A cover is needed for the electronics bay in the middle of a four-duct quadcopter, 25 a year. It also carries the navigation receiver.

Datum: craft centre, z = 0 on the seats.
- Seats: M3 posts on the x and y axes, 64 mm out. M3 x 12 screws cross 5 mm below z = 0 before the thread starts, and need 5 mm of it.
- Duct bores, 156.8 mm across, lie on the diagonals with axes 125 mm out. Do not cover them.
- Satellite receiver with compass: 43 x 41 mm, 18 g, with a 2.5 mm deep underside bevelled at 40°. Keep it level, on top, and 65 mm or more above the power board at z = -24.
- Radio antenna: a tube in a grommet, which fits a 5 mm hole in a 3 mm panel. The tube reaches 24 mm below the panel's top.
- About 5 W of heat: admit air from one side; it leaves through the floor.

Four seats on the axes and four bores on the diagonals call for a four-pointed star. Its hollow flanks come 40 mm from the centre at the base, 6.6 mm short of the bores.

A 52 mm height puts the recessed receiver over 73 mm above the power board and leaves room for the antenna tube and slack leads. The deck is 3 mm thick to suit the grommet. It has a bevelled seat, two slots for the receiver's tie and a 5 mm hole on each side.

Screw tabs are 1.4 mm thick, which leaves 12 - 5 - 1.4 = 5.6 mm in the thread. Flutes of 6.6 mm give the key a straight way down.

Air enters a 19.5 x 9 mm window in one point and turns into the bay behind its cheek.

The cover is printed in ABS, deck down, with a 1.4 mm wall.

The part in CadQuery (millimetres):

```python
"""Canopy."""

import math
import cadquery as cq

HALF_SPAN = 88.4  # centre to a motor along x and y: a 250 diagonal
INNER_POST = -24.4
M3_CLEAR = 3.4
CANOPY_ROWS = [(0, 69.5, 6, 40), (13, 66, 5.5, 38), (26, 59.5, 5, 35.5), (39, 53, 4, 33), (52, 50.5, 3.5, 31.5)]
CANOPY_TAB, FLUTE_D = 1.4, 6.6
CANOPY_WALL, DECK, ROOM_REACH = 1.4, 3, 57
WINDOW_X, WINDOW_WIDTH, WINDOW_Z, WINDOW_HEIGHT, WINDOW_BACK = 38.5, 19.5, 5.6, 9, 3
CHEEK_REACH, CHEEK_HEIGHT, CHEEK_LEAN = 67.5, 30, 17
DECK_HOLE_AT, DECK_HOLE_D, DECK_BLEND = 33, 5, 1.2
LARGE_TIE = (4.6, 1.1)
GPS_SIZE = (43, 41)
GPS_CORNER = 4
GPS_SEAT = 2.5
GPS_TIE_AT = 25
CANOPY_HEIGHT = CANOPY_ROWS[-1][0]


def polar(r, degrees):
    return (r * math.cos(math.radians(degrees)), r * math.sin(math.radians(degrees)))


def star(z, reach, point_r, flank, wall=0.0):
    """A section of the canopy: four round points joined by hollow flanks. With wall, the room inside it."""
    a, k = reach - point_r, flank - point_r
    c = (k * k - a * a) / (2 * math.sqrt(2) * k - 2 * a)  # a flank's centre lies at (c, c)
    flank_r = c * math.sqrt(2) - flank + wall
    if wall:
        reach = min(reach - 2 * wall, ROOM_REACH)
        point_r = ((c - reach) ** 2 + c * c - flank_r**2) / (2 * (flank_r - c + reach))
    centre = reach - point_r
    distance = math.hypot(c - centre, c)
    px, py = centre + (c - centre) / distance * point_r, c / distance * point_r
    p_r, p_angle = math.hypot(px, py), math.degrees(math.atan2(py, px))
    section = cq.Workplane("XY", origin=(0, 0, z)).moveTo(*polar(p_r, -p_angle))
    for turn in range(0, 360, 90):
        section = section.threePointArc(polar(reach, turn), polar(p_r, turn + p_angle))
        section = section.threePointArc(polar(flank - wall, turn + 45), polar(p_r, turn + 90 - p_angle))
    return section.close().val()


def gps_seat(top):
    """The satellite receiver's bevelled underside, which lies in the deck."""
    outline = cq.Sketch().rect(*GPS_SIZE).vertices().fillet(GPS_CORNER)
    return cq.Workplane("XY", origin=(0, 0, top)).placeSketch(outline).extrude(-GPS_SEAT, taper=40)


room = cq.Workplane(obj=cq.Solid.makeLoft([star(*row, CANOPY_WALL) for row in CANOPY_ROWS]))
room = room.cut(
    cq.Workplane("XY", origin=(0, 0, CANOPY_HEIGHT - DECK))
    .rect(4 * ROOM_REACH, 4 * ROOM_REACH)
    .extrude(2 * DECK)
)
# The air inlet's sleeve in the point on +X; its roof slopes at 45 degrees to print unsupported
sleeve, run = WINDOW_HEIGHT + 2 * CANOPY_WALL, ROOM_REACH - WINDOW_X + 2 * CANOPY_WALL
room = room.cut(
    cq.Workplane("XZ", origin=(WINDOW_X - CANOPY_WALL, 0, WINDOW_Z - CANOPY_WALL))
    .polyline([(0, 0), (run, 0), (run, sleeve + run), (0, sleeve)])
    .close()
    .extrude(ROOM_REACH / 2, both=True)
)

# A flute's cheeks end in flats as wide as a bead
blunt = (
    cq.Workplane("XZ", origin=(CHEEK_REACH, 0, CANOPY_TAB))
    .polyline([
        (0, 0),
        (FLUTE_D, 0),
        (FLUTE_D, CHEEK_HEIGHT),
        (-CHEEK_HEIGHT * math.tan(math.radians(CHEEK_LEAN)), CHEEK_HEIGHT),
    ])
    .close()
    .extrude(FLUTE_D, both=True)
)

canopy = (
    cq.Workplane(obj=cq.Solid.makeLoft([star(*row) for row in CANOPY_ROWS]))
    .faces(">Z")
    .edges()
    .fillet(DECK_BLEND)
    .cut(room)
)
# Air inlet, which turns into the bay behind its cheek
canopy = canopy.cut(
    cq.Workplane("XY", origin=(WINDOW_X, WINDOW_BACK - ROOM_REACH, WINDOW_Z))
    .box(WINDOW_WIDTH, ROOM_REACH, WINDOW_HEIGHT, centered=False)
).cut(
    cq.Workplane("XY", origin=(WINDOW_X, 0, WINDOW_Z))
    .box(4 * CANOPY_WALL, 2 * WINDOW_BACK, WINDOW_HEIGHT, centered=(True, True, False))
)
# A flute and a screw hole in each point
canopy = canopy.cut(
    cq.Workplane("XY", origin=(0, 0, CANOPY_TAB))
    .polarArray(HALF_SPAN + INNER_POST + FLUTE_D / 2, 0, 360, 4)
    .slot2D(2 * FLUTE_D, FLUTE_D)
    .extrude(CANOPY_HEIGHT)
).cut(
    cq.Workplane("XY")
    .polarArray(HALF_SPAN + INNER_POST, 0, 360, 4)
    .circle(M3_CLEAR / 2)
    .extrude(CANOPY_HEIGHT, both=True)
)
for turn in range(0, 360, 90):
    canopy = canopy.cut(blunt.rotate((0, 0, 0), (0, 0, 1), turn))
# The deck: a seat for the satellite receiver, slots for its tie, two holes for radio antennas
canopy = canopy.cut(gps_seat(CANOPY_HEIGHT))
openings = (
    cq.Sketch()
    .rect(*[side - GPS_CORNER for side in GPS_SIZE])
    .vertices()
    .fillet(GPS_CORNER / 2)
    .reset()
    .rarray(1, 2 * GPS_TIE_AT + LARGE_TIE[1], 1, 2)
    .rect(LARGE_TIE[0] + 1, LARGE_TIE[1] + 0.8)
    .reset()
    .rarray(2 * DECK_HOLE_AT, 1, 2, 1)
    .circle(DECK_HOLE_D / 2)
    .reset()
)
canopy = canopy.cut(
    cq.Workplane("XY", origin=(0, 0, CANOPY_HEIGHT)).placeSketch(openings).extrude(-DECK)
)

result = canopy
```
